This part closes the motor side of a robot's elbow against brass dust and splashes (IP54). Positions are (back, up) from the elbow axis, and heights count from the casting's screw bosses. The motor's axis is at (81, −51); it is 100 mm square up to 38 mm high, then 92 mm round to 70 and 70 mm round to 100. M5-threaded bosses stand at (53, −152), (85, −152), (16, 53), (−78, −28) and (203, −47). A 5 mm sponge strip lies on a land 2 mm below the bosses, round an oval from −68 to 192 back and −138 to 44 up. A cable leaves at (−45, 14.5), up and forward at 44°, in a slit grommet 16 mm high that tapers from 16 to 12 mm. 500 a year.

A dome without corners sheds dust and leaves a mould easily. At 500 a year an ABS moulding pays if its mould only opens and shuts, so nothing may undercut. The walls lean in by 4° to 6° near the rim and more above, the rim's bead and the ears by 3°, and the cable's notch runs out to the rim, where the grommet slides in.

The wall is 3.5 mm. The dome stands 131 mm above the bosses, which leaves room over the 100 mm motor.

The seal must not depend on how hard someone tightens the screws. Four ears outside the oval, 5 mm thick, take the five screws and stand directly on the bosses. They hold the rim 1.5 mm above boss level, so 3.5 mm above the land, and the 5 mm strip is always squeezed by 30%. A 1.5 mm bead widens the rim where it presses on the sponge.

CAD program (CadQuery, mm):

```python
"""Elbow cover. x is back and y up from the elbow axis; z counts from the elbow's middle plane, so the screw bosses end at z = 54."""

import math
import cadquery as cq

CLEARANCE = 5.5
COVER_WALL = 3.5
COVER_SEAT = 54
DOME_ROWS = ((COVER_SEAT, -68, 192, -138, 44, 2.6, 3.4), (100, -63, 187, -133, 40, 2.5, 3.4), (140, -42, 178, -124, 29, 2.3, 3.2), (165, -4, 165, -112, 12, 2.1, 2.8), (180, 40, 142, -92, -10, 2, 2.3), (185, 70, 116, -70, -32, 2, 2))
GASKET_GAP = 1.5
DOME_BEAD = 1.5
BOLT_D = 5
BOLT_GRIP = COVER_WALL + GASKET_GAP
DOME_BOLTS = ((53, -152), (85, -152), (16, 53), (-78, -28), (203, -47))
DOME_EARS = ((69, -143, 60, 38), (16, 47, 22, 30), (-72, -28, 30, 22), (197, -47, 30, 22))  # centre and size
LEAD_GROMMET = (16, 12, 16)  # the cable's grommet: width at the rim and at the top, height
LEAD_NOTCH = (-45, 14.5, COVER_SEAT + GASKET_GAP)
LEAD_ANGLE = 44


def oval(z, x0, x1, y0, y1, front, rear):
    """A section between an ellipse (fullness 2) and a rectangle."""
    x, y, half, edges = (x0 + x1) / 2, (y0 + y1) / 2, (y1 - y0) / 2, []
    for reach, power in ((x1 - x, rear), (x0 - x, front)):
        points = []
        for k in range(17):
            c, s = math.cos(k * math.pi / 16), math.sin(k * math.pi / 16)
            radius = (abs(c) ** power + abs(s) ** power) ** (-1 / power)
            points.append(cq.Vector(x + reach * radius * s, y + half * radius * c, z))
        ways = [cq.Vector(way * reach * math.pi / 16, 0, 0) for way in (1, -1)]
        edges.append(cq.Edge.makeSpline(points, tangents=ways, parameters=[float(k) for k in range(17)], scale=False))
    return cq.Wire.assembleEdges(edges)


def even(rows, count=18):
    """Rows at even steps, on curves that pass through the given ones and never overshoot them."""
    steps = [math.hypot(b[0] - a[0], max(abs(v - u) for u, v in zip(a[1:5], b[1:5]))) for a, b in zip(rows, rows[1:])]
    rates = [[(v - u) / h for u, v in zip(a, b)] for a, b, h in zip(rows, rows[1:], steps)]
    slopes = [rates[0], *([2 * p * q / (p + q) if p * q > 0 else 0 for p, q in zip(a, b)] for a, b in zip(rates, rates[1:])), rates[-1]]
    out = []
    for i in range(count):
        s, k = i * sum(steps) / (count - 1), 0
        while k < len(steps) - 1 and s > steps[k]:
            s, k = s - steps[k], k + 1
        t, h = s / steps[k], steps[k]
        out.append([(1 + 2 * t) * (1 - t) ** 2 * a + t * (1 - t) ** 2 * h * p + t * t * (3 - 2 * t) * b + t * t * (t - 1) * h * q for a, b, p, q in zip(rows[k], rows[k + 1], slopes[k], slopes[k + 1])])
    return out


def lofted(rows):
    return cq.Workplane(obj=cq.Solid.makeLoft([oval(*row) for row in rows]))


def dome_room(rows, wall):
    """The room under a lofted dome: its sections moved in by the wall, and on past the open rim."""
    rows, inner = even(rows), []
    for k, row in enumerate(rows):
        a, b = rows[max(k - 1, 0)], rows[min(k + 1, len(rows) - 1)]
        slopes = [abs(b[i] - a[i]) / (b[0] - a[0]) for i in range(1, 5)]
        drop = wall * math.sin(math.atan(sum(slopes) / 4))
        insets = [wall * math.hypot(1, s) - drop * s for s in slopes]
        inner.append((row[0] - (drop if k else 1), *(row[i] + (-1) ** (i + 1) * insets[i - 1] for i in range(1, 5)), *row[5:]))
    return lofted(inner)


def dome_rim(z0, grow0, z1, grow1):
    """A slice on the outline of the elbow cover's rim, grown all round."""
    _, x0, x1, y0, y1, *fullness = DOME_ROWS[0]
    return lofted([(COVER_SEAT + z, x0 - grow, x1 + grow, y0 - grow, y1 + grow, *fullness) for z, grow in ((z0, grow0), (z1, grow1))])


def well_shapes(grow=0.0):
    """The wells that sink a cover's screws; grown by the wall, the bosses round them."""
    well = (
        cq.Workplane("XZ")
        .polyline([(0, -grow), (BOLT_D + 2 + grow, -grow), (BOLT_D + 6 + grow, 115), (0, 115)])
        .close()
        .revolve(360, (0, 0, 0), (0, 1, 0))
    )
    return [well.translate((x, y, COVER_SEAT + BOLT_GRIP)) for x, y in DOME_BOLTS]


def cable_notch(grow=-0.3, foot=-1):
    """It squeezes its grommet by 0.3 all round."""
    rim, top, height = LEAD_GROMMET
    return (
        cq.Workplane("XZ")
        .polyline([(-rim / 2 - grow, foot), (rim / 2 + grow, foot), (top / 2 + grow, height + grow), (-top / 2 - grow, height + grow)])
        .close()
        .extrude(8, both=True)
        .rotate((0, 0, 0), (0, 0, 1), LEAD_ANGLE)
        .translate(LEAD_NOTCH)
    )


cover = lofted(even(DOME_ROWS)).union(dome_rim(0, DOME_BEAD, 12, 0.9))  # with a bead round the rim
for x, y, w, h in DOME_EARS:
    outline = cq.Sketch().rect(w, h).vertices().fillet(9)
    cover = cover.union(cq.Workplane("XY", origin=(x, y, COVER_SEAT)).placeSketch(outline).extrude(BOLT_GRIP, taper=3))

room = dome_room(DOME_ROWS, COVER_WALL)
for boss in well_shapes(COVER_WALL):
    room = room.cut(boss)
cover = cover.cut(room)

cover = cover.cut(dome_rim(-1, DOME_BEAD + 1.2, GASKET_GAP, DOME_BEAD + 1)).cut(cable_notch())
for well in well_shapes():
    cover = cover.cut(well)

screw_holes = cq.Workplane("XY", origin=(0, 0, COVER_SEAT)).pushPoints(DOME_BOLTS).circle(CLEARANCE / 2).extrude(BOLT_GRIP)
result = cover.cut(screw_holes)
```
